The front display of a pocket camera is a 29.2x26.2 mm glass panel of 2.5 g, whose back stands 0.5 mm in front of a flat plastic plate. This part fills that gap: it holds the panel to the plate and cushions it when the camera is knocked at 100 g or a thumb presses the window in front. Four lugs on the plate already place the panel sideways, the plate is flat and unbroken behind the whole panel, and the line fits 100,000 a year by hand.

The glass needs a bond that gives a little, so this is self-adhesive foam sheet, cut on a steel-rule die. It goes on the plate, and the panel is then pressed onto it.

Its thickness is the gap itself, 0.5 mm, so it does not push the panel forward at rest and can still yield under a thumb.

A 20 x 20 mm square is plenty. In the knock the panel pulls with 0.0025 × 981 = 2.5 N, which over 400 mm² is 0.006 MPa. The square stays 4.6 mm inside the panel's short sides and 3.1 inside the long ones, so it need not be placed exactly and cannot squeeze out past the edge. Corners rounded to 1 mm are less likely to lift.

The part in CadQuery (millimetres):

```python
"""Foam pad."""

import cadquery as cq

FOAM = (20, 20, 0.5)
PAD_R = 1

result = (
    cq.Workplane("XY")
    .box(*FOAM, centered=(True, True, False))
    .edges("|Z")
    .fillet(PAD_R)
)
```
